This part holds a hobby servo's motor and gears in line, between a top case and a cover. Datum: case centre, x toward the output, z up from the base; mm.

- Outline 41x20; joints z 3.4 and 27.2; 2 mm screws at (±18.1, ±7.6); top case 39x18 inside, less posts of 1.9 radius round the screws.
- Motor 17x18, x −8.8, face z 20.01: 5 mm pilot, M2 screws at y ±6, 1.7 hole 6 toward −x, 3.48 pinion to z 24.61.
- x −0.7: 4x2 bush from z 20.81; 13.92 wheel, z 22.91–24.12.
- x −9.7: 2 mm pin from z 27.02; its 14.79 gear's 8.5 hollow spans z 24.62–29.12.
- x 10.3: 10x3 bearing from z 19.51, 199 N from the horn, 250 N with the stop pin on its stop; 17.36 wheel from z 26.62; 2 mm stop pin, radius 6.1, down to z 24.22, 274 N at ±96° from +x; potentiometer 13x5, face z 18.61, 3 mm key toward +x, held by a 2x5 washer-head tapping screw from below.
- Board 17 wide, x 1–17.8, top z 10.4.
- Lead grommet 5.6x4.4, lower rim at +x.

Axes within 0.12. Dry; 100,000 yearly.

Gears come from above and the motor from below, so a 1.4 mm deck divides the part, and one moulding holds the motor and the lower end of every gear's axis. PA6-GF30 is stiff enough for the bearing seats, and 100,000 a year justifies a mould.

The pin at x −9.7 stands 0.9 mm from the motor's axis, above its pinion. A 7 mm tower therefore bridges the pinion and carries the pin inside the gear's hollow. Its window toward the wheel leans by 4 degrees, so the mould halves shut off there without a slide.

Bearing and bush seats are 0.04 mm under size for a press. The bearing's seat is moulded to ±0.06 mm, so a wide one leaves it 0.02 mm loose; the output shaft's hub, 0.1 mm above, then keeps it in. A 1.6 mm dowel enters the motor's third hole, so the motor fits one way only. Two lugs overlap the stop pin by 1.9 mm in height. Round the 17.36 mm wheel the wall is cut back to 8.98 mm radius, which leaves 1 mm, or 0.86 mm at the shadow groove of the upper joint. Four pegs rise 3.6 mm above the joint to locate the top case.

The model, in CadQuery:

```python
"""Middle case."""

import math
import cadquery as cq

MOTOR_PINION, FIRST_WHEEL = (0.3, 9, 0.3), (0.3, 45, -0.3)  # the wheel is small enough to drop past the tower
FIRST_PINION, SECOND_WHEEL = (0.3, 12, 0.35), (0.3, 48, -0.35)
THIRD_PINION, OUTPUT_WHEEL = (0.4, 13, 0.3), (0.4, 42, -0.3)


def centres(pinion, wheel):
    return pinion[0] * (pinion[1] + wheel[1]) / 2


def tip_d(gear):
    module, count, shift = gear
    return module * (count + 2 + 2 * shift)


OUTPUT_X = 10.3
CENTRE_X = OUTPUT_X - centres(THIRD_PINION, OUTPUT_WHEEL)
END_X = CENTRE_X - centres(FIRST_PINION, SECOND_WHEEL)
MOTOR_X = CENTRE_X - centres(MOTOR_PINION, FIRST_WHEEL)
STOP_ANGLE = 96  # hard stops
CASE_L, CASE_W, CASE_R = 41, 20, 1
LOWER_SEAM = 3.4
UPPER_SEAM = 27.2
SHOULDER = 36
PLATFORM_TOP = 38.1
SEAM_GROOVE = 0.15  # shadow line at the upper seam; the lower one lies where the wall turns in
SKIN_DRAFT = 1
DRAFT = 0.5
WALL = 1
THIN_WALL = 0.9
LEAST_WALL = 0.8
RIB_T = 1.1
INSIDE_R = 0.6
FLOOR_R = 0.25
PEG_L, PEG_W, PEG_H, PEG_PLAY = 2.4, 2, 3.6, 0.02  # four pegs in the corners of the top case, which meet it before the pins do
SCREW_X, SCREW_Y, POST_R, LOWER_POST_R = 18.1, 7.6, 1.9, 2.2
SCREW_D = 2
PILOT_D = 1.7
CLEAR_D = 2.2
DECK_T, CHAMBER_WALL = 1.4, 1.2
LEAD_IN, LEAD_RISE, PILOT_PLAY = 0.3, 0.17, 0.05  # lead-ins are at 45 degrees, or at 30 where the wall is thin
PIN_D = 2
END_PIN_L = 9.8
STOP_PIN_D = 2
STOP_PIN_R = 6.1
BUSH_D = 4
BUSH_L = 2
BUSH_PROUD = 0.3
UPPER_BEARING, LOWER_BEARING = (6, 13, 3.5), (6, 10, 3)  # bore, outside, width: 686 and MR106ZZ
LOWER_SEAT, BUSH_SEAT = [size - 0.04 for size in (LOWER_BEARING[1], BUSH_D)]  # pressed in
BEARING_RELIEF_D = 9
END_PLAY, GEAR_GAP = 0.1, 0.3  # at each end of each stack of gears, and round the teeth
FACE_GAP = GEAR_GAP + 2 * END_PLAY  # between gears on different axes, so that the gap is left when both have floated
FIRST_FACE, SECOND_FACE, THIRD_FACE, OUTPUT_FACE = 1.21, 1.5, 2.28, 4
FIRST_PINION_FACE, SECOND_PINION_FACE, THIRD_PINION_FACE = SECOND_FACE + 2 * FACE_GAP, 4.2, OUTPUT_FACE + FACE_GAP
HAT_ROOF = 1.5
UPPER_BEARING_Z = PLATFORM_TOP - LEAST_WALL - UPPER_BEARING[2]
TOP_BUSH_Z = UPPER_BEARING_Z - BUSH_PROUD
TRAIN_TOP = TOP_BUSH_Z - END_PLAY
OUTPUT_Z = THIRD_Z = TRAIN_TOP - THIRD_FACE - THIRD_PINION_FACE
SECOND_Z = THIRD_Z - FACE_GAP - SECOND_FACE
FIRST_Z = THIRD_Z - FIRST_PINION_FACE - FIRST_FACE
HAT_H = TRAIN_TOP - THIRD_FACE - FACE_GAP - SECOND_Z
END_BUSH_Z = SECOND_Z + HAT_H + SECOND_PINION_FACE + END_PLAY
END_PIN_Z = END_BUSH_Z + BUSH_L - END_PLAY - END_PIN_L
DECK_BUSH_Z = FIRST_Z - END_PLAY - BUSH_L
DECK_TOP = DECK_BUSH_Z + BUSH_L - BUSH_PROUD
DECK_UNDER = DECK_TOP - DECK_T
LOWER_BEARING_Z = DECK_TOP - LOWER_BEARING[2]
LUG_L, LUG_Y, LUG_CORE_W, LUG_CORE_Y = 4, 5.2, 1.6, 7.2  # stops on the deck
MOTOR_D = 17
MOTOR_FACE = DECK_BUSH_Z - LEAST_WALL
MOTOR_BOSS_D = 5
MOTOR_SCREW_Y = 6
MOTOR_PAD_W = 4
DOWEL_X, DOWEL_D, DOWEL_L = -6, 1.6, 1.2  # enters a third hole in the motor's face, so that it fits one way only
TOWER_D, TOWER_NOSE_D, TOWER_GAP, SHUT_OFF = 7, 3.5, 0.2, 4  # its window leans by SHUT_OFF, where the mould's halves meet
TOWER_FRONT = CENTRE_X - tip_d(FIRST_WHEEL) / 2 - TOWER_GAP
TOWER_ROOF = END_PIN_Z - WALL
TOWER_TOP = SECOND_Z + HAT_H - HAT_ROOF - END_PLAY
CRADLE_H, CRADLE_ANGLE, CRADLE_PLAY = 9, 50, 0.1
POT_D = 13
POT_H = 5
POT_PLAY = 0.1
POT_KEY_W = 3
POT_SCREW_L = 5
POT_SCREW_R = 8.4
POT_SCREW_ANGLE = 145
POT_TIP_ROOM = 0.6
POT_PROUD = 0.15  # of its pocket, so that the screw's washer always bears on it
POT_FACE = LOWER_BEARING_Z - THIN_WALL
POT_BACK = POT_FACE - POT_H
POT_SCREW_AT = (OUTPUT_X + POT_SCREW_R * math.cos(math.radians(POT_SCREW_ANGLE)), POT_SCREW_R * math.sin(math.radians(POT_SCREW_ANGLE)))
BOARD_W = 17
BOARD_TOP = 10.4
BOARD_GRIP = 0.8
BOARD_RIB_X = (1.9, OUTPUT_X)
LEAD_Z = 5.6
NECK_W, NECK_H = 5.6, 2 * (LEAD_Z - LOWER_SEAM)
BASE_INSET = (UPPER_SEAM - SEAM_GROOVE - LOWER_SEAM) * math.tan(math.radians(DRAFT))
BASE_L, BASE_W = CASE_L - 2 * BASE_INSET, CASE_W - 2 * BASE_INSET
CORNERS = [(sx * SCREW_X, sy * SCREW_Y) for sx in (-1, 1) for sy in (-1, 1)]


def level(z):
    return cq.Workplane("XY", origin=(0, 0, z))


def rounded(length, width, radius):
    return cq.Sketch().rect(length, width).vertices().fillet(radius)


def room(length, width, post_r):
    """The room inside a case part, less its four corner posts."""
    return (
        cq.Sketch()
        .rect(length, width)
        .rarray(2 * (SCREW_X + post_r), 2 * (SCREW_Y + post_r), 2, 2)
        .rect(4 * post_r, 4 * post_r, mode="s")
        .reset()
        .vertices("not (>X or <X or >Y or <Y)")
        .fillet(post_r)
        .reset()
        .vertices(">X or <X or >Y or <Y")
        .fillet(INSIDE_R)
        .reset()
    )


def seat(diameter, depth, rise=LEAD_IN):
    """A round seat with a lead-in at its mouth; it runs up from z = 0, or down for a negative depth."""
    way = math.copysign(1, depth)
    return (
        cq.Workplane("XZ")
        .polyline([(0, 0), (diameter / 2 + rise, 0), (diameter / 2, way * LEAD_IN), (diameter / 2, depth), (0, depth)])
        .close()
        .revolve(360, (0, 0, 0), (0, 1, 0))
    )


def window():
    """All that lies before the tower's front, above the deck."""
    foot = TOWER_FRONT + (TOWER_ROOF - DECK_TOP) * math.tan(math.radians(SHUT_OFF))
    head = TOWER_FRONT - (TOWER_TOP - TOWER_ROOF) * math.tan(math.radians(SKIN_DRAFT))
    return (
        cq.Workplane("XZ")
        .polyline([(foot, DECK_TOP), (CENTRE_X, DECK_TOP), (CENTRE_X, TOWER_TOP), (head, TOWER_TOP), (TOWER_FRONT, TOWER_ROOF)])
        .close()
        .extrude(TOWER_D / 2 + GEAR_GAP, both=True)
    )


rim = UPPER_SEAM - SEAM_GROOVE
in_wall = CASE_W / 2 - WALL * 0.75
lug_x = OUTPUT_X + STOP_PIN_R * math.cos(math.radians(STOP_ANGLE)) - (STOP_PIN_D + LUG_L) / 2

case = level(rim).placeSketch(rounded(CASE_L, CASE_W, CASE_R)).extrude(LOWER_SEAM - rim, taper=DRAFT)
case = case.union(
    level(rim)
    .placeSketch(rounded(CASE_L - 2 * SEAM_GROOVE, CASE_W - 2 * SEAM_GROOVE, CASE_R - SEAM_GROOVE))
    .extrude(SEAM_GROOVE)
)

# gear chamber and motor chamber
gear_chamber = (
    level(UPPER_SEAM)
    .placeSketch(room(CASE_L - 2 * CHAMBER_WALL, CASE_W - 2 * CHAMBER_WALL, LOWER_POST_R))
    .extrude(DECK_TOP - UPPER_SEAM, taper=SKIN_DRAFT)
    .faces("<Z")
    .edges()
    .fillet(FLOOR_R)
)
motor_chamber = (
    level(LOWER_SEAM)
    .placeSketch(room(BASE_L - 2 * THIN_WALL, BASE_W - 2 * THIN_WALL, LOWER_POST_R))
    .extrude(DECK_UNDER - LOWER_SEAM, taper=DRAFT)
    .faces(">Z")
    .edges()
    .fillet(FLOOR_R)
)
case = case.cut(gear_chamber).cut(motor_chamber)

# pegs that locate the top case
peg_outlines = (
    cq.Sketch()
    .rarray(2 * (SCREW_X - POST_R - PEG_PLAY) - PEG_L, CASE_W - 2 * (WALL + PEG_PLAY) - PEG_W, 2, 2)
    .rect(PEG_L, PEG_W)
    .reset()
    .vertices()
    .fillet(INSIDE_R)
    .reset()
)
pegs = (
    level(DECK_TOP)
    .placeSketch(peg_outlines)
    .extrude(UPPER_SEAM + PEG_H - DECK_TOP, taper=DRAFT)
    .faces(">Z")
    .edges()
    .chamfer(LEAD_IN)
)
case = case.union(pegs)

# two cored lugs that the stop pin meets, and room for the output wheel above them
lug_h = OUTPUT_Z - FACE_GAP - DECK_TOP
lug_cores = (
    level(DECK_TOP)
    .pushPoints([(lug_x, -CASE_W / 2), (lug_x, CASE_W / 2)])
    .slot2D(CASE_W - 2 * LUG_CORE_Y + LUG_CORE_W, LUG_CORE_W, 90)
    .extrude(lug_h, taper=-DRAFT)
)
lugs = (
    level(DECK_TOP)
    .pushPoints([(lug_x, -(LUG_Y + in_wall) / 2), (lug_x, (LUG_Y + in_wall) / 2)])
    .rect(LUG_L, in_wall - LUG_Y)
    .extrude(lug_h, taper=DRAFT)
    .cut(lug_cores)
)
wheel_room = (
    level(OUTPUT_Z - FACE_GAP)
    .moveTo(OUTPUT_X, 0)
    .circle(tip_d(OUTPUT_WHEEL) / 2 + GEAR_GAP)
    .extrude(SHOULDER - OUTPUT_Z, taper=-DRAFT)
)
case = case.union(lugs).cut(wheel_room)

# under the deck: motor seat with its dowel, and bush boss
pad_h = MOTOR_FACE - DECK_UNDER
motor_seat = (
    level(DECK_UNDER)
    .moveTo(MOTOR_X, 0)
    .circle(TOWER_D / 2)
    .extrude(pad_h, taper=SKIN_DRAFT)
    .moveTo(MOTOR_X, 0)
    .slot2D(2 * MOTOR_SCREW_Y + MOTOR_PAD_W, MOTOR_PAD_W, 90)
    .extrude(pad_h, taper=SKIN_DRAFT)
    .moveTo(MOTOR_X + DOWEL_X / 2, 0)
    .slot2D(-DOWEL_X + 2 * DOWEL_D, 2 * DOWEL_D)
    .extrude(pad_h, taper=SKIN_DRAFT)
)
bush_boss = (
    level(DECK_UNDER)
    .moveTo(CENTRE_X, 0)
    .circle(BUSH_D / 2 + WALL)
    .extrude(pad_h, taper=SKIN_DRAFT)
    .moveTo(CENTRE_X, 0)
    .rect(OUTPUT_X - CENTRE_X, BUSH_D, centered=(False, True))
    .extrude(pad_h, taper=SKIN_DRAFT)
)
dowel = (
    level(MOTOR_FACE)
    .moveTo(MOTOR_X + DOWEL_X, 0)
    .circle(DOWEL_D / 2)
    .extrude(-DOWEL_L)
    .faces("<Z")
    .edges()
    .chamfer(LEAD_IN)
)
case = case.union(motor_seat).union(bush_boss).union(dowel)

# motor cradle
cradle_r = MOTOR_D / 2 + CRADLE_PLAY + RIB_T / 2
knee_x = MOTOR_X + cradle_r * math.cos(math.radians(CRADLE_ANGLE))
beyond_knee = (
    level(DECK_UNDER)
    .moveTo(knee_x, 0)
    .rect(MOTOR_D, 2 * in_wall, centered=(False, True))
    .extrude(-CRADLE_H, taper=DRAFT)
)
cradle_rib = (
    level(DECK_UNDER)
    .moveTo(knee_x, 0)
    .rect(RIB_T, 2 * in_wall, centered=(False, True))
    .extrude(-CRADLE_H, taper=DRAFT)
)
motor_room = (
    level(DECK_UNDER)
    .moveTo(MOTOR_X, 0)
    .circle(cradle_r - RIB_T / 2)
    .extrude(-CRADLE_H, taper=-DRAFT)
)
cradle = (
    level(DECK_UNDER)
    .moveTo(MOTOR_X, 0)
    .circle(cradle_r + RIB_T / 2)
    .extrude(-CRADLE_H, taper=DRAFT)
    .intersect(beyond_knee)
    .union(cradle_rib)
    .cut(motor_room)
)
case = case.union(cradle)

# housing of the lower bearing, and under it the potentiometer's pocket with its key slot and screw boss
housing_h = POT_BACK + POT_PROUD - DECK_UNDER
housing = (
    level(DECK_UNDER)
    .moveTo(OUTPUT_X, 0)
    .circle(POT_D / 2 + POT_PLAY + RIB_T)
    .extrude(housing_h, taper=DRAFT)
    .moveTo(OUTPUT_X, 0)
    .rect(RIB_T + 2 * PILOT_PLAY, 2 * in_wall)
    .extrude(housing_h, taper=DRAFT)
    .moveTo(*POT_SCREW_AT)
    .circle(SCREW_D)
    .extrude(housing_h, taper=DRAFT)
)
pocket = (
    level(POT_FACE)
    .moveTo(OUTPUT_X, 0)
    .circle(POT_D / 2 + POT_PLAY)
    .extrude(-POT_H, taper=-DRAFT)
)
key_slot = (
    level(POT_FACE)
    .moveTo(OUTPUT_X, 0)
    .rect(POT_D / 2 + 2 * WALL, POT_KEY_W + POT_PLAY, centered=(False, True))
    .extrude(-POT_H, taper=-DRAFT)
)
case = (
    case.union(housing)
    .cut(pocket)
    .cut(key_slot)
    .cut(seat(POT_D + 2 * POT_PLAY, WALL).translate((OUTPUT_X, 0, POT_BACK + POT_PROUD)))
    .cut(seat(PILOT_D, POT_SCREW_L - POT_PROUD + POT_TIP_ROOM, LEAD_RISE).translate((*POT_SCREW_AT, POT_BACK + POT_PROUD)))
    .cut(seat(LOWER_SEAT, -LOWER_BEARING[2]).translate((OUTPUT_X, 0, DECK_TOP)))
    .cut(level(DECK_TOP).moveTo(OUTPUT_X, 0).circle(BEARING_RELIEF_D / 2).extrude(POT_FACE - DECK_TOP))
)

# ribs on which the board seats
rib_start = BOARD_W / 2 - BOARD_GRIP
rib_y = (rib_start + in_wall) / 2
for x, z in zip(BOARD_RIB_X, (DECK_UNDER, POT_BACK + POT_PROUD)):
    case = case.union(
        level(z)
        .pushPoints([(x, -rib_y), (x, rib_y)])
        .rect(WALL, in_wall - rib_start)
        .extrude(BOARD_TOP - z, taper=DRAFT)
    )

# tower over the motor pinion, open toward gear 1; its top carries the end pin
tower = (
    level(DECK_TOP)
    .moveTo(MOTOR_X, 0)
    .circle(TOWER_D / 2)
    .extrude(TOWER_TOP - BUSH_PROUD - DECK_TOP, taper=DRAFT)
    .cut(window())
)
nose = level(TOWER_TOP).moveTo(END_X, 0).circle(TOWER_NOSE_D / 2).extrude(-BUSH_PROUD)
pinion_room = (
    level(MOTOR_FACE)
    .moveTo(MOTOR_X, 0)
    .circle((MOTOR_BOSS_D + PILOT_PLAY) / 2)
    .extrude(TOWER_ROOF - MOTOR_FACE, taper=DRAFT)
)
motor_screws = (
    level(MOTOR_FACE)
    .pushPoints([(MOTOR_X, -MOTOR_SCREW_Y), (MOTOR_X, MOTOR_SCREW_Y)])
    .circle(CLEAR_D / 2)
    .extrude(DECK_TOP - MOTOR_FACE)
)
case = (
    case.union(tower)
    .union(nose)
    .cut(seat(PIN_D, END_PIN_Z - TOWER_TOP, LEAD_RISE).translate((END_X, 0, TOWER_TOP)))
    .cut(pinion_room)
    .cut(cq.Solid.makeCone(MOTOR_BOSS_D / 2 + LEAD_IN, MOTOR_BOSS_D / 2, LEAD_IN, cq.Vector(MOTOR_X, 0, MOTOR_FACE)))
    .cut(motor_screws)
    .cut(seat(BUSH_SEAT, DECK_BUSH_Z - DECK_TOP).translate((CENTRE_X, 0, DECK_TOP)))
)

# ways for the case screws, and the notch for the strain relief
for x, y in CORNERS:
    case = case.cut(
        cq.Solid.makeCone(CLEAR_D / 2 + BASE_INSET, CLEAR_D / 2, UPPER_SEAM - LOWER_SEAM, cq.Vector(x, y, LOWER_SEAM))
    )
case = case.cut(
    level(LOWER_SEAM)
    .moveTo(BASE_L / 2, 0)
    .rect(4 * WALL, NECK_W + PILOT_PLAY)
    .extrude(NECK_H, taper=DRAFT)
)

result = case
```
